This part joins the chassis, both sprung wheel drives and the column of a 38 kg robot. Datum: the robot's middle on top of the base plates; x ahead, y left, z up.
- M5 screws come up from below at x ±76, y ±40, ±68 and ±118.
- Two 10 mm pivot pins lie along x at y ±13, z 21. Between the walls the drives' frames reach x ±53.5; their end plates, which begin at y ±142, reach x ±56.
- Spring seats hang at y ±114, top face at z 115, each on an M6 screw from above. Each spring pushes up with 206 N at most.
- The column's foot stands on top: four M5, 76 square, 78 N m either way.
- Four M4 posts stand on top, 72 x 170 apart.
- Motor leads leave ahead at y ±56, z 76, in 20 mm grommets. The motors' plugs are reached from behind.
- Cable grommets 20 across stand 2 high at x ±70, y 0.
- The wheels begin at y 152.

Make 150 a year.

One bent hat of 5 mm S235 ties everything together: its walls hold the pins, its roof takes springs and column, and its feet bolt down. A welded box would need straightening before the pivots line up. Here both walls are reamed in one jig after bending. The depth of the hat calls for a gooseneck punch.

The walls stand 108 apart inside, which leaves 0.5 beside each drive frame. The roof's underside is at 115, where the spring seats need it. The length of 264 stays 10 short of each drive's end plate and 20 short of each wheel.

The column's 78 N m becomes 78,000 / 76 = 1,030 N at each pair of bolts, 16 from a wall. Over 100 of roof that gives 1,030 x 16 / 417 = 40 MPa.

The threads are cut straight into the 5 mm sheet. The rear wall has two 64 x 44 windows for the plugs, and the front wall two 20 mm holes. On each side a notch 44 wide and 11 high clears a cable grommet.

The model, in build123d:

```python
"""Motor bridge. Spans both drives: their pivots are in its walls, their springs under its roof and the column on top."""

from build123d import *

HEAVY_T = 5
PLATE_T = 6
PLATE_Z = 69
PLATE_TOP = PLATE_Z + PLATE_T
SPINE_BOLT_Y = 40
BRIDGE_IN, BRIDGE_FOOT, BRIDGE_LEN, ROOF_Z = 54, 86, 264, 190
BRIDGE_OUT = BRIDGE_IN + HEAVY_T
BRIDGE_BOLT_X, BRIDGE_BOLT_YS, BRIDGE_WINDOW, BRIDGE_WINDOW_AT = 76, (68, 118), (64, 44), (62, 146)
LEAD_HOLE_AT = (56, 151)
PIVOT_Y = 13
PIVOT_Z = 96
PIN_D = 10
SPRING_Y = 114
FOOT_BOLTS = 76
GROMMET_HOLE = 20
DECK_POSTS = (72, 170)
CLEARANCE = {3: 3.4, 4: 4.5, 5: 5.5, 6: 6.6}


def grid(across, along, at=(0, 0)):
    """The four corners of a bolt pattern."""
    return [(at[0] + i * across / 2, at[1] + j * along / 2) for i in (1, -1) for j in (1, -1)]


def pair(x, y):
    return [(x, y), (x, -y)]


def both_ends(spots):
    """Spots of the front half of the chassis, then their twins in the rear half."""
    return spots + [(-x, -y) for x, y in spots]


BRIDGE_HOLES = [hole for y in BRIDGE_BOLT_YS for hole in pair(BRIDGE_BOLT_X, y)]
SPINE_HOLES = both_ends(pair(BRIDGE_BOLT_X, SPINE_BOLT_Y))


def bent_section(plane, thickness, *points):
    """A strip along a line of bends; the inside radius is one thickness."""
    ways = [(Vector(b) - Vector(a)).normalized() for a, b in zip(points, points[1:])]
    sides = [way.cross(Vector(0, 0, thickness / 2)) for way in ways]
    shifts = [sides[0], *((a + b) / (1 + u.dot(v)) for a, b, u, v in zip(sides, sides[1:], ways, ways[1:])), sides[-1]]
    with BuildSketch(plane) as sketch:
        Polygon(*(Vector(p) + s for p, s in zip(points, shifts)), *(Vector(p) - s for p, s in zip(points[::-1], shifts[::-1])), align=None)
        for point, shift, before, after in zip(points[1:], shifts[1:], ways, ways[1:]):
            for way, radius in ((1, thickness), (-1, 2 * thickness)):
                corner = Vector(point) + (after - before).normalized() * (way * shift.length)
                fillet(sketch.vertices().sort_by_distance(corner)[0], radius)
    return sketch.sketch


def short_edges(part, axis, length):
    return part.edges().filter_by(axis).filter_by(lambda e: abs(e.length - length) < 1e-3)


half, roof = HEAVY_T / 2, ROOF_Z - PLATE_TOP + HEAVY_T / 2
wall = BRIDGE_IN + half
section = bent_section(Plane.XZ, HEAVY_T, (-BRIDGE_FOOT, half), (-wall, half), (-wall, roof), (wall, roof), (wall, half), (BRIDGE_FOOT, half))
with BuildPart() as part:
    extrude(section, amount=BRIDGE_LEN / 2, both=True)
    with BuildSketch(Plane.YZ):
        RectangleRounded(44, 22, 0.5)  # clears the cable holes
        with Locations([(side * PIVOT_Y, PIVOT_Z - PLATE_TOP) for side in (1, -1)]):
            Circle(PIN_D / 2)
    extrude(amount=BRIDGE_FOOT + 1, both=True, mode=Mode.SUBTRACT)
    with BuildSketch(Plane.YZ.offset(-BRIDGE_OUT)):
        with Locations([(side * BRIDGE_WINDOW_AT[0], BRIDGE_WINDOW_AT[1] - PLATE_TOP) for side in (1, -1)]):
            RectangleRounded(*BRIDGE_WINDOW, 12)  # reach the motors' plugs
    with BuildSketch(Plane.YZ.offset(BRIDGE_IN)):
        with Locations([(side * LEAD_HOLE_AT[0], LEAD_HOLE_AT[1] - PLATE_TOP) for side in (1, -1)]):
            Circle(GROMMET_HOLE / 2)
    extrude(amount=HEAVY_T, mode=Mode.SUBTRACT)
    fillet(short_edges(part, Axis.Z, HEAVY_T).filter_by(lambda e: abs(e.center().X) > BRIDGE_FOOT - 1), 5)
    with Locations(both_ends(BRIDGE_HOLES) + SPINE_HOLES + grid(FOOT_BOLTS, FOOT_BOLTS)):
        Hole(5 / 2)
    with Locations(grid(*DECK_POSTS)):
        Hole(4 / 2)
    with GridLocations(0, 2 * SPRING_Y, 1, 2):
        Hole(CLEARANCE[6] / 2)

result = part.part
```
